- This piece joins a hand lever to the left end of a sheet metal brake's swinging apron, and holds the hinge pin.
- Datum: hinge axis, and the plane of the apron's end; "outboard" is measured from that plane. Positions are with the apron upright.
- Apron: steel leg 6.5 mm thick, its rear face in the plane of the axis, reaching 69 mm above it.
- Foot: fixed 6 mm plate, 0.8 to 6.8 mm outboard. It reaches 16 mm ahead of the axis and 20 mm above, with a 3 mm corner radius; rearward it runs on.
- Travel: level forward to 15 degrees past upright, ending on the foot's top edge.
- Pin: 12.06 mm seat, 14 mm countersunk head, put in from outboard.
- Lever: spigot 11.9 × 40 mm, entering 95 mm above the axis, with a waist 15 mm further in for an M6 set screw.
- Load: 155 N at 265 mm from the axis, on each of the brake's two levers.
- 2,000 a year, and 2,000 mirrored.

The socket has to reach past the foot on the outside yet meet the apron on the inside. A sawn length of S355 flat, 30 × 18 × 113 mm, does both once a rebate is milled in its inner face. S355 welds to the apron.

The rebate is 7.6 mm deep: the 6 mm foot with 0.8 mm free on each side. That leaves a 10.4 mm cheek for the pin. Its radius of 25.5 mm clears the foot's corner, at 24.4 mm, by 1.1 mm. A flat cut at 15 degrees forms a land about 5 mm long, which lands squarely on the foot's top edge at the end of travel.

The lever's bore is 12 mm, 40 mm deep, with 3 mm of wall at the sides. It is reamed after welding, which could pull it out of round. The M6 hole faces the bed, 80 mm above the axis. The pin's hole is reamed to 12 mm for a press fit and countersunk to 15 mm. The upper end is turned to a cone.

CAD program (OpenSCAD, mm):

```openscad
/*
Left socket, with the apron upright.

The origin is on the hinge axis, midway through the 18 mm thickness: the apron's end is at y = -9.
Outboard is +y, rearward +x and up +z. PIVOT_Z and FOOT_H are heights above the bench.
*/

$fn = 96;

PIVOT_Z = 60;
PIVOT_D = 12;  // reamed
END_PLAY = 0.8;  // apron and socket to foot
APRON_UP = 15;  // its travel past upright
FOOT_H = 80;
FOOT_T = 6;
SOCKET_W = 30;
SOCKET_T = 18;
SOCKET_UP = 95;
SOCKET_DOWN = 18;
NOSE_D = 14;
NOSE_ANGLE = 40;
REBATE_R = 25.5;  // clears the foot
REBATE_DEPTH = FOOT_T + 2 * END_PLAY;
BORE_D = 12;  // reamed after welding
BORE_DEPTH = 40;
SET_D = 6;
SET_Z = 80;
SINK_D = 15;
DRILL_POINT = 118;
EDGE = 0.5;

eps = 0.01;

// Height of a twist drill's cone.
function point_height(d) = d / 2 / tan(DRILL_POINT / 2);

// A blind hole from z = 0 upward, ending in the drill's point.
module drilled(d, depth) {
    rotate_extrude()
        polygon([
            [0, -eps],
            [d / 2, -eps],
            [d / 2, depth],
            [0, depth + point_height(d)]
        ]);
}

// turned nose
module nose() {
    drop = (SOCKET_W - NOSE_D / 2) * tan(NOSE_ANGLE);
    rotate_extrude($fn = 192)
        polygon([
            [NOSE_D / 2 - eps / tan(NOSE_ANGLE), SOCKET_UP + eps],
            [SOCKET_W, SOCKET_UP - drop],
            [SOCKET_W, SOCKET_UP + eps]
        ]);
}

// rebate, with a land that lies on the foot at the end of the stroke
module rebate() {
    translate([0, REBATE_DEPTH - SOCKET_T / 2, 0])
        rotate([90, 0, 0])
            linear_extrude(REBATE_DEPTH + eps) {
                circle(r = REBATE_R, $fn = 192);
                rotate(APRON_UP)
                    square([SOCKET_W, FOOT_H - PIVOT_Z]);
            }
}

// pivot hole, countersunk at 90 degrees from outboard
module pivot_hole() {
    translate([0, SOCKET_T / 2 + eps, 0])
        rotate([90, 0, 0]) {
            cylinder(d = PIVOT_D, h = SOCKET_T + 2 * eps);
            cylinder(r1 = SINK_D / 2 + eps, r2 = 0, h = SINK_D / 2 + eps);
        }
}

// bore, with its mouth chamfered
module bore() {
    translate([0, 0, SOCKET_UP]) {
        mirror([0, 0, 1])
            drilled(BORE_D, BORE_DEPTH);
        translate([0, 0, -EDGE - eps])
            cylinder(
                r1 = BORE_D / 2 - eps,
                r2 = BORE_D / 2 + EDGE + eps,
                h = EDGE + 2 * eps
            );
    }
}

// M6 for the set screw
module set_hole() {
    translate([0, 0, SET_Z])
        rotate([0, 90, 0])
            cylinder(d = SET_D, h = SOCKET_W / 2 + eps);
}

module socket() {
    difference() {
        translate([-SOCKET_W / 2, -SOCKET_T / 2, -SOCKET_DOWN])
            cube([SOCKET_W, SOCKET_T, SOCKET_DOWN + SOCKET_UP]);
        nose();
        rebate();
        pivot_hole();
        bore();
        set_hole();
    }
}

socket();
```
